The spring of a carbon fibre prosthetic foot for a 125 kg wearer.

- Datum: the foot's vertical axis, at the level of the ball's tread.
- Ankle block: clamps the upper face, which crosses the axis at 50.5 mm and falls 25° toward the toe. The block bears from 25 mm ahead, along the slope.
- Two M8 bolts in insulating sleeves of 9.95 mm: 14 mm behind the axis along the slope, 28 mm apart. A plate and a heel cushion 47 mm wide sit on the underside, parallel to the seat.
- Load each step: 1,839 N up to 160 mm ahead of the axis; with the load there, the toe must give at least 10 mm.
- Once: 4,880 N at 128 mm ahead, without breaking.
- Room in the shell: 180 mm ahead, 40 mm behind, 65 mm wide.
- Wet and salty. Two million steps.
- 1,500 a year.

Prepreg is laid in a matched mould and cured at 130 °C, which sets both faces. The edges are then trimmed and the holes reamed.

The root has 38 plies, 9.5 mm. At the block's edge the blade is 49.7 mm wide, and 4,880 N × 105.3 mm = 514 N m gives 690 MPa of the 920 MPa available. One-way tape along the foot carries the bending; twill on the bias carries the twist.

From just ahead of the clamp the underside rises 3° toward the upper face. The blade thins to about 4 mm at the ball, where the moment is small, so the whole forefoot bends. The sole is a 250 mm rocker that rolls toward an oval toe.

The sides widen from the ankle to 56 mm at the ball. Edges are rounded 0.6 mm. The two 10 mm holes sit behind the block's bearing line, out of the free, bending length.

The part in CadQuery (millimetres):

```python
"""Blade. The spring of the foot. 1.5 times the wearer's weight on the toe gives 340 MPa at the block, 390 MPa in the
taper, and 24 MPa between the plies of the clamped root (31 at its edges). The ultimate load gives 690 MPa, and
45 MPa between the plies (57 at the edges), which bear 65."""

from math import acos, cos, degrees, radians, sin, sqrt, tan
import cadquery as cq

HEEL_RISE = 10
BUILD_HEIGHT = 73
DOME_TOP = HEEL_RISE + BUILD_HEIGHT
SLOPE = 25  # of the rear blade
SEAT_Z = 50.5  # where the blade's upper face crosses the foot's vertical axis
LAMINATE = dict(prepreg="carbon fibre and toughened epoxy, 58 % fibre", ply=0.25, density=1.55, modulus_mpa=84000,
                strength_mpa=920, half_stack=(45, 0, 0, 45, 0, 0, 45, 0, 0, 45, 0, 45, 0, 45, 0, 45, 0, 45, 0))
ROOT_T = 2 * len(LAMINATE["half_stack"]) * LAMINATE["ply"]  # under the block
BALL_T = 4
TOP_BALL_Y, TOP_ROCKER_R, TOP_BEND_R = -135, 205, 80  # upper face
BALL_Y, ROCKER_R, BEND_R = -125, 250, 70  # underside
TAPER_S, TAPER, TAPER_R = -34, 3, 150  # from here it thins by so many degrees, and is evenly stressed
TIP_Y, TIP_R, TIP_ANGLE, TOE_R = -170.5, 22, 48, 45  # oval toe of three arcs
SIDE_TAPER = 1.6  # degrees a side, narrowing to the rear
TAIL_Y, TAIL_R, TAIL_CORNER_R = 34, 45, 15
BLADE_EDGE_R = 0.6
BOLT_SPAN = 28
BOLT_S = 14
SLEEVE_D = 10
OVERRUN = 5  # of the side view past toe and tail
seat = cq.Plane(origin=(0, 0, SEAT_Z), xDir=(1, 0, 0), normal=(0, -sin(radians(SLOPE)), cos(radians(SLOPE))))
BOLTS = [(side * BOLT_SPAN / 2, BOLT_S) for side in (-1, 1)]


def polar(radius, angle):
    return cq.Vector(radius * cos(radians(angle)), radius * sin(radians(angle)))


def seat_point(s, depth):
    """Side view of a point so far up the slope and so deep under the seat."""
    point = seat.toWorldCoords((0, s, -depth))
    return cq.Vector(point.y, point.z)


def past_tail(depth):
    start = seat_point(0, depth)
    return start + polar((TAIL_Y + OVERRUN - start.x) / cos(radians(SLOPE)), SLOPE)


def blade_face(corner, incline, ball_y, ball_z, rocker_r, bend_r):
    """Side view of one face: start, middle and end of the toe rocker, and the end of the bend, from where a straight
    at that incline leads to the corner."""
    centre = cq.Vector(ball_y, ball_z + rocker_r)
    centre_height = (centre - corner).dot(polar(1, incline + 90))
    rocker_start = degrees((TIP_Y - OVERRUN - ball_y) / rocker_r)
    bend_angle = degrees(acos((centre_height - bend_r) / (rocker_r - bend_r)))
    rocker_end = incline - bend_angle
    bend_centre = centre + polar(rocker_r - bend_r, rocker_end - 90)
    return (
        centre + polar(rocker_r, rocker_start - 90),
        centre + polar(rocker_r, (rocker_start + rocker_end) / 2 - 90),
        centre + polar(rocker_r, rocker_end - 90),
        bend_centre + polar(bend_r, incline - 90),
    )


def side_view():
    top_tail, sole_tail = past_tail(0), past_tail(ROOT_T)
    top_start, top_mid, top_rocker, top_bend = blade_face(
        top_tail, SLOPE, TOP_BALL_Y, BALL_T, TOP_ROCKER_R, TOP_BEND_R)
    taper = seat_point(TAPER_S, ROOT_T)
    sole_start, sole_mid, sole_rocker, sole_bend = blade_face(
        taper, SLOPE - TAPER, BALL_Y, 0, ROCKER_R, BEND_R)
    setback = TAPER_R * tan(radians(TAPER / 2))
    taper_rear = taper + polar(setback, SLOPE)
    taper_front = taper - polar(setback, SLOPE - TAPER)
    return (
        cq.Workplane("YZ", origin=(-TOE_R, 0, 0))
        .moveTo(top_start.x, top_start.y)
        .threePointArc(top_mid, top_rocker)
        .tangentArcPoint(top_bend, relative=False)
        .lineTo(top_tail.x, top_tail.y)
        .lineTo(sole_tail.x, sole_tail.y)
        .lineTo(taper_rear.x, taper_rear.y)
        .tangentArcPoint(taper_front, relative=False)
        .lineTo(sole_bend.x, sole_bend.y)
        .tangentArcPoint(sole_rocker, relative=False)
        .threePointArc(sole_mid, sole_start)
        .close()
    )


def blade_plan():
    """From above: an oval toe, sides that narrow toward the ankle, and a rounded tail."""
    tip_centre = cq.Vector(0, TIP_Y + TIP_R)
    tip = tip_centre + polar(TIP_R, TIP_ANGLE - 90)
    toe_centre = tip_centre + polar(TIP_R - TOE_R, TIP_ANGLE - 90)
    toe = toe_centre + polar(TOE_R, SIDE_TAPER)

    # the tail's corner arc touches the side and the tail arc
    tail_centre = cq.Vector(0, TAIL_Y - TAIL_R)
    inner = toe_centre + polar(TOE_R - TAIL_CORNER_R, SIDE_TAPER)
    offset = inner - tail_centre
    along = offset.dot(polar(1, 90 + SIDE_TAPER))
    reach = TAIL_R - TAIL_CORNER_R
    length = -along + sqrt(along**2 - offset.dot(offset) + reach**2)
    corner_centre = inner + polar(length, 90 + SIDE_TAPER)
    side = corner_centre + polar(TAIL_CORNER_R, SIDE_TAPER)
    tail = tail_centre + (corner_centre - tail_centre) * (TAIL_R / reach)

    return (
        cq.Workplane("XY", origin=(0, 0, -DOME_TOP))
        .moveTo(-tip.x, tip.y)
        .threePointArc((0, TIP_Y), (tip.x, tip.y))
        .tangentArcPoint((toe.x, toe.y), relative=False)
        .lineTo(side.x, side.y)
        .tangentArcPoint((tail.x, tail.y), relative=False)
        .threePointArc((0, TAIL_Y), (-tail.x, tail.y))
        .tangentArcPoint((-side.x, side.y), relative=False)
        .lineTo(-toe.x, toe.y)
        .tangentArcPoint((-tip.x, tip.y), relative=False)
        .close()
    )


blade = side_view().extrude(2 * TOE_R).intersect(blade_plan().extrude(2 * DOME_TOP))
# the rims of the upper face and the underside
blade = blade.edges("not(|X or |Z)").fillet(BLADE_EDGE_R)
blade = blade.copyWorkplane(cq.Workplane(seat)).pushPoints(BOLTS).hole(SLEEVE_D)

result = blade
```
